- Upright bar at one end of a glass lifter; it holds two vacuum cups.
- Datum: the beam's mid-height, z up; x toward the glass from the bar's middle.
- Rail: meets the inner face with a plate 90 mm wide. M8 screws at x = ±22.5, z = 180 and 310.
- Cup guides: on the outer face, two side by side at x = ±22.5 for each cup, between 255 and 330 mm above and below the datum. The user moves them up and down by hand and clamps them with M8 levers.
- An end plate at each end stops the guides. The lower one bears up to 1.2 kN.
- Load: 613 N per cup, along x with the pane flat.
- Required: 120 a year, light.

Guides that slide and clamp anywhere call for continuous slots. A stock 45 × 90 mm slotted profile in 6063 has them already, with two slots on each wide face, 45 mm apart. They suit the rail's screws and both guides. Milling slots into bar would cost more and weigh more.

The far cup hangs 455 mm from the nearer row of rail screws, so a flat pane bends the bar by 613 × 0.455 = 279 Nm. The 90 mm side lies along x to resist that.

The length is 660 mm, just enough for the outermost guides. The bar is sawn square, and its two round cores are tapped M12, 24 mm deep, at both ends. There the end plates screw on, so an upright pane stands on metal and not on the clamps, but only while the lower guides are down on their plate. Set higher, they leave the 1.2 kN to the clamps' friction and can slip. The lower guides must therefore be down on the plate before a pane is carried upright; only the upper ones are then set to suit it.

The part in CadQuery (millimetres):

```python
"""Cup carrier. Here z = 0 is the bar's lower end, 330 mm below the beam's mid-height."""

from math import cos, radians, sin, sqrt
import cadquery as cq

CARRIER_W = 90
CARRIER_T = 45
CARRIER_L = 660
LIP = 5
PITCH = 1.75  # M12


def swung(point, angle):
    c, s = cos(radians(angle)), sin(radians(angle))
    return point[0] * c - point[1] * s, point[0] * s + point[1] * c


def carrier_rim():
    """Outline of the slotted profile."""
    slot = [(-5.1, 0), (-5.1, LIP), (-10, LIP), (-10, 9), (-6, 13.5), (6, 13.5), (10, 9), (10, LIP), (5.1, LIP), (5.1, 0)]
    w, t, rim = CARRIER_W / 2, CARRIER_T / 2, []
    for turn, half, out, slots in ((0, w, t, (-t, t)), (90, t, w, (0,)), (180, w, t, (-t, t)), (270, t, w, (0,))):
        side = [(1.5 - half, 0), *[(c + u, v) for c in slots for u, v in slot], (half - 1.5, 0)]
        rim += [swung((u, v - out), turn) for u, v in side]
    return rim


def tapped_hole(d, depth, pitch):
    """Blind tapped hole going up from the origin, with the drill under it."""
    core = round(d - pitch + 1e-6, 1)
    drill_depth = depth + 3 * pitch
    return (
        cq.Workplane("XZ")
        .polyline([
            (0, 0),
            (d / 2, 0),
            (d / 2, depth),
            (core / 2, depth),
            (core / 2, drill_depth),
            (0, drill_depth + 0.3 * core),
        ])
        .close()
        .revolve(360, (0, 0), (0, 1))
    )


CARRIER_CORES = [(s * CARRIER_T / 2, 0) for s in (1, -1)]

middle = [(s * x, s * y) for s in (1, -1) for x, y in ((10.5, -20.5), (10.5, -12), (13, -7), (13, 7), (10.5, 12), (10.5, 20.5))]

part = cq.Workplane("XY").polyline(carrier_rim()).close().extrude(CARRIER_L)

# Voids: middle, corners and the two octagonal cores
voids = (
    cq.Workplane("XY")
    .polyline(middle)
    .close()
    .rarray(CARRIER_W - 12.5, CARRIER_T - 12.5, 2, 2)
    .rect(11 / sqrt(2), 11 / sqrt(2))
    .pushPoints([cq.Location(cq.Vector(x, y, 0), cq.Vector(0, 0, 1), 22.5) for x, y in CARRIER_CORES])
    .polygon(8, 11)
    .extrude(CARRIER_L)
)
part = part.cut(voids)

# Tapped holes in both ends of the cores
lower = tapped_hole(12, 24, PITCH)
upper = lower.mirror("XY").translate((0, 0, CARRIER_L))
for x, y in CARRIER_CORES:
    part = part.cut(lower.translate((x, y, 0))).cut(upper.translate((x, y, 0)))

result = part
```
